Keeps the two ball bearings of a small pipe-running wheel apart on their axle.

- Bearings: 608, 8 x 22 x 7 mm, pressed against both sides of a rib in a plastic wheel. The rib is 6 mm wide and has a 19 mm bore.
- Axle: 7.97 mm shank, which does not turn. An M8 nut clamps both inner rings along it, through this part.
- The inner rings' faces end at about 12 mm diameter; nothing here may touch the turning outer rings or seals.
- Wheel load up to 480 N; water can get in.
- 72 a year.

Without a spacer, the nut would push the inner rings toward each other and load the balls sideways. This ring carries the clamping force past them, so its length has to match the wheel's rib: 6 mm, with both ends faced.

The outside is 12 mm. That stays on the inner rings and clears the wheel's rib by 3.5 mm all round. The bore is 8.2 mm, an easy slide over the 7.97 mm shank, since the ring only has to carry force along the axle and needs no fit. A wall of 1.9 mm remains, and 0.3 mm chamfers keep burrs off the bearing faces.

It is turned from 303 stainless bar, which cuts freely and does not rust against the bearings, and is passivated.

The model, in CadQuery:

```python
"""Wheel spacer."""

import cadquery as cq

AXLE_D = 8
WHEEL_W = 20


def ring(bore, d, length, edge=0.3):
    return (
        cq.Workplane("XY")
        .circle(d / 2)
        .circle(bore / 2)
        .extrude(length)
        .edges("%CIRCLE")
        .chamfer(edge)
    )


WHEEL_HUB = WHEEL_W / 2 - 7

result = ring(AXLE_D + 0.2, 12, 2 * WHEEL_HUB)
```
